Two hand-turned latches hold a sweeper's litter bin shut, and each swings on a pivot of this kind, so 400 are needed a year.

- The pivot stands on a 4 mm steel plate with an 8.2 mm hole and stays there for good.
- The latch is 5 mm thick with an 8.2 mm bore. It turns 90° and must never be clamped, but a wave washer for an 8 mm shaft, which needs 0.7 mm of room, gives it a light drag.
- The latch must come off for replacement.
- Its tongue takes up to 500 N, 43 mm from the pivot. The plate's edge, 30 mm from the pivot, is the fulcrum, so the pivot is pulled outward.
- Rain, dust and hosing.

The drag must not depend on how hard someone tightens a nut, so the stud has a shoulder. The 8 mm journal stands 5.7 mm above the plate: 5 mm for the latch and 0.7 mm for the wave washer. A washer and an M6 lock nut pull up against that shoulder, and the latch stays free.

It is turned from S235 bar, which welds readily. A 4 mm spigot of the same 8 mm diameter fills the plate's hole and is welded there. Beyond the shoulder come a 4.6 mm relief groove, 1.5 mm wide, and 9 mm of M6 thread.

Bare S235 would rust in the rain and seize in the latch's bore, which leaves only 0.1 mm all round. So the stud is painted together with the plate after welding. The journal and the thread are masked, as paint would fill that gap, and get waterproof grease when the latch goes on.

The tongue's 500 N pulls on the stud with 500 × 13 / 30 = 217 N. In the groove, the thinnest section, that is 13 MPa. The nut pulls far harder: at the 10 N m that is usual for an M6 screw of class 8.8, with about 10 / (0.2 × 0.006) = 8300 N, or 500 MPa, which would tear S235. On the greased thread the same torque pulls harder still, as the 0.2 falls to as little as 0.12. So the nut is tightened to 2 N m and no more. That pulls with at most 2 / (0.12 × 0.006) = 2800 N, or 170 MPa, and with the twist makes about 200 MPa, against a yield point of 235 MPa. The whole stud is 20.2 mm long.

CAD program (build123d, mm):

```python
"""Latch stud."""

import math
from build123d import *

def rounded(points, closed=True):
    """Lines through points (u, v) or (u, v, radius), with a tangent arc at each corner that has a radius."""
    corners = []
    for k, point in enumerate(points):
        p = Vector(*point[:2])
        if len(point) == 2:
            corners.append((p, None, p))
            continue
        a, b = ((Vector(*points[i % len(points)][:2]) - p).normalized() for i in (k - 1, k + 1))
        half = math.radians(a.get_angle(b)) / 2
        reach = point[2] / math.tan(half)
        corners.append((p + a * reach, p + (a + b).normalized() * point[2] * (1 / math.sin(half) - 1), p + b * reach))
    edges = []
    for k, (start, middle, end) in enumerate(corners):
        if middle is not None:
            edges.append(Edge.make_three_point_arc(start, middle, end))
        following = corners[(k + 1) % len(corners)][0]
        if (closed or k < len(corners) - 1) and (following - end).length > 1e-6:
            edges.append(Edge.make_line(end, following))
    return Wire(edges)


def outline(points):
    face = Face(rounded(points))
    return face if face.normal_at().Z > 0 else -face


def turned(profile):
    """A body of revolution about z, from (diameter, z) or (diameter, z, chamfer) round its half section."""
    points = []
    for k, (d, z, *edge) in enumerate(profile):
        here = Vector(d / 2, z)
        near = [Vector(profile[i % len(profile)][0] / 2, profile[i % len(profile)][1]) for i in (k - 1, k + 1)]
        points += [here + (q - here).normalized() * edge[0] for q in near] if edge else [here]
    with BuildPart() as part:
        with BuildSketch(Plane.XZ):
            add(outline([(q.X, q.Y) for q in points]))
        revolve(axis=Axis.Z)
    return part.part


BACK_T = 4
LATCH_T = 5
LATCH_PLAY = 0.7

shoulder = LATCH_T + LATCH_PLAY

result = turned([(0, -BACK_T), (8, -BACK_T, 0.5), (8, shoulder, 0.2), (4.6, shoulder), (4.6, shoulder + 1.5), (6, shoulder + 1.5), (6, shoulder + 10.5, 0.7), (0, shoulder + 10.5)])
```
